- Job: cover the encoder at the rear of a servo motor; it comes off whenever the encoder is changed
- Datum: the flat joint face on the motor's rear shield
- The shield's pilot, 67.96 mm across, stands 2.5 mm into the cover
- M3 threads, 5.6 mm deep, on an 84 mm circle at 45, 135, 225 and 315°
- The encoder, 36.5 mm across, reaches 9 mm past the joint; its leads bend beside it, out to radius 29 mm
- The motor's length limit leaves 15 mm behind the joint
- Keeps out dust and water jets (IP65), and takes knocks in a workshop
- Quantity: 10,000 a year

A shallow shell with a machined seat, made 10,000 times a year and exposed to knocks, suits die-cast A380. The wall at the end is 2.2 mm.

The dome is 73 mm across and the cover 15 mm deep, so its inside ends 12.8 mm from the joint. That leaves 3.8 mm behind the encoder.

The bore centres on the shield's pilot. Round its mouth a recess 1.15 mm deep and 2 mm wide takes a 1.5 mm O-ring, squeezed by 23% when the faces meet metal to metal.

Four ears carry the screws outside the seal, so their holes need no sealing. The ears are the corners of one rounded square and 5.5 mm thick. An M3 x 10 screw then has 4.5 mm of thread in the shield and does not bottom. The outside has 1.5° of draft.

CAD program (build123d, mm):

```python
"""Encoder cover. Origin: its joint face."""

import math
from build123d import *

FLANGE_T = 9
LENGTH = 259
DRAFT_OUT = 1.5
CORD_DEPTH = 1.15
CORD_GROOVE = 2
HOUSING_L = 195
SHIELD_AT = -FLANGE_T - HOUSING_L
SHIELD_L = 40
COVER_D = 84
COVER_AT = SHIELD_AT - SHIELD_L
COVER_L = LENGTH + COVER_AT
COVER_RIM_T, COVER_RIM_R, DOME_D, DOME_R, DOME_ROOT_R = 4.5, 2, 73, 4, 0.8
EAR_CIRCLE = COVER_D
EAR_D = 8
EAR_T = 5.5
COVER_BORE, COVER_PILOT_L, COVER_WALL = 68, 2.5, 2.2
CLEAR = {3: 3.4, 4: 4.5}


def slope(angle):
    return math.tan(math.radians(angle))


def half_section(*corners):
    """A section to revolve about Z, through corners (radius, z) or (radius, z, fillet)."""
    with BuildSketch(Plane.XZ) as section:
        Polygon(*[corner[:2] for corner in corners], align=None)
        for r, z, *radius in corners:
            if radius:
                fillet(section.vertices().sort_by_distance((r, z, 0))[0], radius[0])
    return section.sketch


def ear_section():
    """The cover's four ears are the corners of one square."""
    side = EAR_CIRCLE / math.sqrt(2) + EAR_D
    with BuildSketch() as square:
        RectangleRounded(side, side, EAR_D / 2)
    return square.sketch


COVER_SEAT_R = COVER_BORE / 2 + CORD_GROOVE
COVER_SEAT_L = COVER_PILOT_L + 0.7

with BuildPart() as cover:
    revolve(half_section((0, 0), (COVER_D / 2, 0), (COVER_D / 2 - COVER_RIM_T * slope(DRAFT_OUT), -COVER_RIM_T, COVER_RIM_R),
                         (DOME_D / 2, -COVER_RIM_T, DOME_ROOT_R), (DOME_D / 2 - (COVER_L - COVER_RIM_T) * slope(DRAFT_OUT), -COVER_L, DOME_R),
                         (0, -COVER_L)), Axis.Z)
    extrude(ear_section(), amount=-EAR_T, taper=DRAFT_OUT)
    # The O-ring's recess, the seat on the shield's pilot and the dome's inside
    inner = COVER_BORE / 2 - 0.3
    hollow = half_section((0, 0), (COVER_SEAT_R, 0), (COVER_SEAT_R, -CORD_DEPTH), (COVER_BORE / 2 + 0.3, -CORD_DEPTH),
                          (COVER_BORE / 2, -CORD_DEPTH - 0.3), (COVER_BORE / 2, -COVER_SEAT_L), (inner, -COVER_SEAT_L),
                          (inner - 0.4, COVER_WALL - COVER_L, DOME_R - COVER_WALL), (0, COVER_WALL - COVER_L))
    revolve(hollow, Axis.Z, mode=Mode.SUBTRACT)
    with PolarLocations(EAR_CIRCLE / 2, 4, 45):
        Hole(CLEAR[3] / 2)

result = cover.part
```
